On the nose and tail arms of a spraying drone, an upright carries a pair of nozzles below the arm. It plugs into a moulded cup at each end.

1. Both cups are 30 mm deep and fit a round 22 mm outside. Their seats are 140 mm apart.
2. An M4 bolt crosses each cup, 18 mm from its seat. The upper bolt lies across the arm and the lower one along it.
3. The nozzle tips are 149 mm below the lower seat. A tip may catch the crop with 30 N from any side, and nothing may stay bent.
4. Crop chemicals and daily washing.
5. 600 a year. Every gram counts against payload.

The cups settle the outside: 22 mm round and 140 mm long. What remains is the material and the wall.

Drawn or extruded 6063-T6 tube needs only sawing and drilling, and anodising protects it from the spray. I take a 1.5 mm wall. The worst section is at the upper bolt hole, 18 mm below the seat, where the lever is 140 + 149 − 18 = 271 mm. 30 N there makes 8.1 N m. With the hole on the stretched side the section modulus is about 340 mm³, so the stress is 24 MPa, far below yield even with a threefold rise at the hole's edge.

Both holes are 4.2 mm, close on the M4 bolts so the boom does not rattle. They are drilled in a jig that holds the quarter turn between them, since that angle sets the direction of the nozzles.

The model, in OpenSCAD:

```openscad
// Centre boom stem.

$fn = 96;

STEM_D = 22;
STEM_WALL = 1.5;
CROSS_BOLT = 18;
CROSS_BOLT_D = 4.2;
STEM_L = 140;
eps = 1;

module cross_hole(z, d) {
    translate([0, 0, z])
        rotate([90, 0, 0])
            cylinder(d = CROSS_BOLT_D, h = d + 2 * eps, center = true);
}

module stem_holes() {
    cross_hole(-CROSS_BOLT, STEM_D);
    rotate([0, 0, 90])
        cross_hole(CROSS_BOLT - STEM_L, STEM_D);
}

module stem() {
    difference() {
        translate([0, 0, -STEM_L])
            cylinder(d = STEM_D, h = STEM_L);
        translate([0, 0, -STEM_L - eps])
            cylinder(r = STEM_D / 2 - STEM_WALL, h = STEM_L + 2 * eps);
        stem_holes();
    }
}

stem();
```
